Between each two arms of a six-rotor drone, the ring round its hatch needs a prop down to the belly, or uneven thrust pulls the hatch out of shape. Design that prop.

Heights count from the plane of the arms, radii from the body's axis.
- Above: the ring's flat underside at +49.8 mm, from radius 136 to 147. Its inner edge has a notch 10.2 mm wide, 2.2 mm deep radially and 1.9 mm high.
- Below: the belly's inner skin, at -41.6 mm at radius 138 and rising to -41.2 mm 19 mm to either side.
- The pressed and welded hull can stray by 0.8 mm in height.
- Load: allow one motor's full thrust, 73 N, up or down.
- It goes in through the 272 mm hatch. Every gram flies.

We need 1,800 a year.

The prop must fit a hull whose height varies, so it touches only one face. It is held up against the ring, and its curved foot follows the belly with a 0.8 mm gap for epoxy paste.

I rout it from 2 mm phenolic laminate, which bonds well and is light. A tab 10 mm wide and 1.5 mm high enters the ring's notch and places the rib. Round reliefs beside the tab let the shoulders sit flat in spite of the router's radius.

The body is 38 mm wide and flares to 50 mm at the top, for more bond length under the ring. Three windows, each 25 mm wide, leave two rails of 6.5 mm and bars of at least 6 mm. At 73 N the rails see 73 / (2 x 6.5 x 2) = 2.8 MPa, which is little, but pressed from above they would buckle long before they crush. With E = 7,000 MPa, I = 13 x 2^3 / 12 = 8.7 mm^4 and a height of 90.5 mm, rails without bars would bear pi^2 x 7,000 x 8.7 / 90.5^2 = 73 N on hinged ends, just the load, and four times that, 290 N, on fixed ones. The bonded ends lie between the two and the bars stiffen the rails, so the windows can stay, but neither rails nor laminate may get thinner. The windows' corners have a radius of 2 mm and the reliefs one of 1.7 mm, so a 3 mm cutter makes both.

CAD program (CadQuery, mm):

```python
"""Ladder rib. Props the hatch ring on the belly between two arms. It is held up against the ring, with its tab in a notch, while its bed hardens; its y is the body's height."""

import math
import cadquery as cq

BOND = 0.1  # epoxy line between machined faces
FILL = 0.3  # filled epoxy in a round seat of a pressed or blown skin, which strays by as much
WELD_SHRINK = 0.2  # across the body's seam
WALL = 0.76
BODY_R, WAIST_Z = 182, 0
BILGE_R = 35
FLOOR_R, FLOOR_Z = 112, -46
HATCH_D = 272
LEDGE_Z = 52.5
HATCH_RING_T = 1.9
PLATE_T = 2
RIB_POST_X = HATCH_D / 2
TAB_W = 10
TAB_H = 1.5
TAB_RELIEF = 1.7
HATCH_RING_Z = LEDGE_Z - WALL - HATCH_RING_T
RIB_GAP = 2 * FILL + WELD_SHRINK
LADDER_TOP = HATCH_RING_Z - BOND
LADDER_R, LADDER_W, LADDER_TOP_W = RIB_POST_X, 38, 50
LADDER_WINDOW_W, LADDER_WINDOWS = 25, [(-28, -9), (-1, 19), (26, 42)]
CORNER_R = 2  # of the windows; a 3 mm cutter makes it
BELLY_R = ((BODY_R - BILGE_R - FLOOR_R) ** 2 / (WAIST_Z - FLOOR_Z - BILGE_R) + WAIST_Z - FLOOR_Z + BILGE_R) / 2  # tangent to floor and bilge


def ladder_foot():
    """Three points of the arc that follows the belly under a ladder."""
    return [(x, FLOOR_Z + BELLY_R - math.sqrt((BELLY_R - WALL - RIB_GAP) ** 2 - (math.hypot(LADDER_R + PLATE_T, x) - FLOOR_R) ** 2))
            for x in (-LADDER_W / 2, 0, LADDER_W / 2)]


foot, flare = ladder_foot(), (LADDER_TOP_W - LADDER_W) / 2
rib = (
    cq.Workplane("XY")
    .moveTo(*foot[0])
    .threePointArc(foot[1], foot[2])
    .lineTo(LADDER_W / 2, LADDER_TOP - 2 * flare)
    .lineTo(LADDER_TOP_W / 2, LADDER_TOP - flare / 2)
    .lineTo(LADDER_TOP_W / 2, LADDER_TOP)
    .lineTo(TAB_W / 2 + 2 * TAB_RELIEF, LADDER_TOP)
    .threePointArc((TAB_W / 2 + TAB_RELIEF, LADDER_TOP - TAB_RELIEF), (TAB_W / 2, LADDER_TOP))
    .lineTo(TAB_W / 2, LADDER_TOP + TAB_H)
    .lineTo(-TAB_W / 2, LADDER_TOP + TAB_H)
    .lineTo(-TAB_W / 2, LADDER_TOP)
    .threePointArc((-TAB_W / 2 - TAB_RELIEF, LADDER_TOP - TAB_RELIEF), (-TAB_W / 2 - 2 * TAB_RELIEF, LADDER_TOP))
    .lineTo(-LADDER_TOP_W / 2, LADDER_TOP)
    .lineTo(-LADDER_TOP_W / 2, LADDER_TOP - flare / 2)
    .lineTo(-LADDER_W / 2, LADDER_TOP - 2 * flare)
    .close()
    .extrude(PLATE_T)
    .edges("|Z")
    .filter(lambda e: abs(e.Center().y - LADDER_TOP + 2 * flare) < 0.01)
    .fillet(flare)
)
for low, high in LADDER_WINDOWS:
    window = (
        cq.Workplane("XY")
        .center(0, (low + high) / 2)
        .rect(LADDER_WINDOW_W, high - low)
        .extrude(PLATE_T)
        .edges("|Z")
        .fillet(CORNER_R)
    )
    rib = rib.cut(window)

result = rib
```
